- A lit arc in the dark front panel of a robot: it fills a slot in the panel and spreads the light of a small LED board behind it.
- Datum: middle of the board's front face; sizes as seen from the front, right and up positive.
- Board: 64 x 40 mm, 1.6 mm thick, upright, with two screw holes 56 mm apart on the level centre line, for 2.9 x 9.5 mm tapping screws. Its LEDs need 4 mm of depth.
- Slot: 13 mm wide, along an arc through (20, -9), (1, 4) and (-21, 11).
- Panel: 3 mm thick. Its outer face is about 21 mm ahead of the board at the middle and falls back to the left, to about 15 mm at the left screw.
- The part goes in from behind, may show no screws and must look flush from outside.
- Rain on the front; no load but the board.
- 50 a year.

This piece is lens, light box and board holder in one. White PA12 lets light through and scatters it, and powder printing can follow the sloping panel without a mould.

The body is a 72 x 48 mm block that ends against the panel's inner face, with 0.1 mm left for adhesive. From it an arc 12.2 mm wide fills the slot with 0.4 mm of play each side and ends level with the panel's outside. Behind the arc's front I leave only 1.5 mm of material. The well behind it is 9 mm wide and open to the board, so the light is not lost in solid plastic.

A 46 x 36 mm pocket, 4 mm deep, clears the LEDs. The board's screws cut their own thread in 2.3 mm holes, 9.5 mm deep. At the left screw the block is about 12 mm thick, so the hole stays closed at its end.

The part in CadQuery (millimetres):

```python
"""Right brow light, drawn in its place on the robot and made as the mirror image of the left one.

The middle of the board's front face is at (-126, -428, 826); seen from the front, x points right and z up, and the front looks along -y.
The locker is the robot's upper body, and the front panel is part of its skin.
"""

import cadquery as cq

WALL = 3
BOND = 0.1
RECESS_X = 268
LOCKER_ROWS = [(258, 40, -335, 300, 0), (258, 95, -378, 350, 0), (280, 150, -408, 400, 0), (322, 207, -436, 450, 0), (350, 260, -450, 490, 0),
               (385, 294, -460, 522, 0), (406, 305, -465, 536, 0), (416, 308, -467, 539, 0), (424, 310, -468, 541, 1), (432, 311, -469, 543, 1),
               (446, 312, -471, 546, 1), (505, 315, -476, 551, 1), (640, 313, -476, 546, 1), (800, 308, -466, 526, 1), (920, 302, -453, 505, 1),
               (975, 296, -444, 492, 1), (1014, 288, -434, 481, 0.5), (1058, 266, -412, 464, 0), (1086, 205, -358, 420, 0), (1097, 100, -270, 330, 0),
               (1098, 30, -200, 250, 0)]
BROW_ARC = ((106, 817), (125, 830), (147, 837))
BROW_W = 13
BROW_BOARD = (64, 40)
BROW_AT, BROW_BACK = (126, 826), -428  # middle and depth of the brow board
FROM_FRONT = cq.Plane.named("XZ", (0, BROW_BACK, 0))  # sketch in x and z, depth is -y


def blend(points, steps, closed):
    """Points on the smooth curve that a control polygon guides."""
    p = [points[-1], *points, *points[:2]] if closed else [points[0] * 2 - points[1], *points, points[-1] * 2 - points[-2]]
    spots = [(i, k / steps) for i in range(len(p) - 3) for k in range(steps)] + ([] if closed else [(len(p) - 4, 1)])
    return [(p[i] * (1 - t) ** 3 + p[i + 1] * (3 * t**3 - 6 * t * t + 4) + p[i + 2] * (3 * (t + t * t - t**3) + 1) + p[i + 3] * t**3) * (1 / 6)
            for i, t in spots]


def sculpted(halves, inset, steps):
    """A symmetric loft through smoothed half outlines, its surface moved inward by inset."""
    rings = [blend([cq.Vector(-x, y, z) for x, y, z in h[:0:-1]] + [cq.Vector(*p) for p in h[:-1]], steps, True) for h in halves]
    grid = list(zip(*(blend(list(column), steps, False) for column in zip(*rings))))
    wires, n = [], len(grid[0])
    for j, ring in enumerate(grid):
        below, above = grid[max(j - 1, 0)], grid[min(j + 1, len(grid) - 1)]
        moved = [p - (ring[(i + 1) % n] - ring[i - 1]).cross(above[i] - below[i]).normalized() * inset for i, p in enumerate(ring)]
        if j in (0, len(grid) - 1):
            moved = [cq.Vector(p.x, p.y, moved[0].z) for p in moved]
        edge = cq.Edge.makeSpline(moved, periodic=True, parameters=[float(i) for i in range(n + 1)])
        wires.append(cq.Wire.assembleEdges([edge]))
    return cq.Workplane(obj=cq.Solid.makeLoft(wires))


def locker_half(z, w, nose, tail, sunk):
    """Half an outline of the locker: bowed face, front pillar, side recess, rear pillar and tail."""
    k = w / 312
    front, y0, y1 = w - 18 * k, max(-358, nose + 94 * k), min(398, tail - 98 * k)
    recess = [(front, y0 + 14), (front, y0 + 24), (front + k, y0 + 50), (w - 6 * k, (y0 + y1) / 2 - 110), (w - 2 * k, (y0 + y1) / 2 + 70), (w, y1 - 85), (w, y1 - 56), (w, y1 - 44)]
    plan = [(0, nose), (90 * k, nose + 4 * k), (185 * k, nose + 26 * k), (253 * k, nose + 52 * k), (front - 6 * k, nose + 80 * k), (front, y0)]
    plan += [(x + (min(RECESS_X, x + 6) - x) * sunk, y) for x, y in recess]
    plan += [(w, y1), (w, y1 + 14 * k), (w, tail - 72 * k), (w - 32 * k, tail - 26 * k), (200 * k, tail - 10 * k), (100 * k, tail - k), (0, tail)]
    return [(x, y, z) for x, y in plan]


def locker_body(inset=0):
    return sculpted([locker_half(*row) for row in LOCKER_ROWS], inset, 2)


def brow_slot(width, depth):
    """A round-ended bar along the brow arc, from the board's front face forward."""
    start, mid, end = [cq.Vector(x, z) for x, z in BROW_ARC]
    centre = cq.Edge.makeThreePointArc(start, mid, end).arcCenter()
    a, b, c = [(p - centre).normalized() * (width / 2) for p in (start, mid, end)]
    up = cq.Vector(0, 0, 1)
    first = start + a
    return (
        cq.Workplane(FROM_FRONT)
        .moveTo(first.x, first.y)
        .threePointArc(mid + b, end + c)
        .threePointArc(end + c.cross(up), end - c)
        .threePointArc(mid - b, start - a)
        .threePointArc(start - a.cross(up), first)
        .close()
        .extrude(depth)
    )


def make_left_brow_light():
    depth = 480 + BROW_BACK
    base = cq.Workplane(FROM_FRONT).center(*BROW_AT).rect(72, 48).extrude(depth).edges("|Y").fillet(6)
    lens = brow_slot(BROW_W - 0.8, depth).intersect(locker_body())
    hollow = brow_slot(BROW_W - 4, depth).intersect(locker_body(1.5))
    pocket = cq.Workplane(FROM_FRONT).center(*BROW_AT).rect(46, 36).extrude(4).edges("|Y").fillet(4)
    screws = cq.Workplane(FROM_FRONT).center(*BROW_AT).rarray(BROW_BOARD[0] - 8, 1, 2, 1).circle(2.3 / 2).extrude(9.5)
    return base.intersect(locker_body(WALL + BOND)).union(lens).cut(hollow).cut(pocket).cut(screws)


result = make_left_brow_light().mirror("YZ")
```
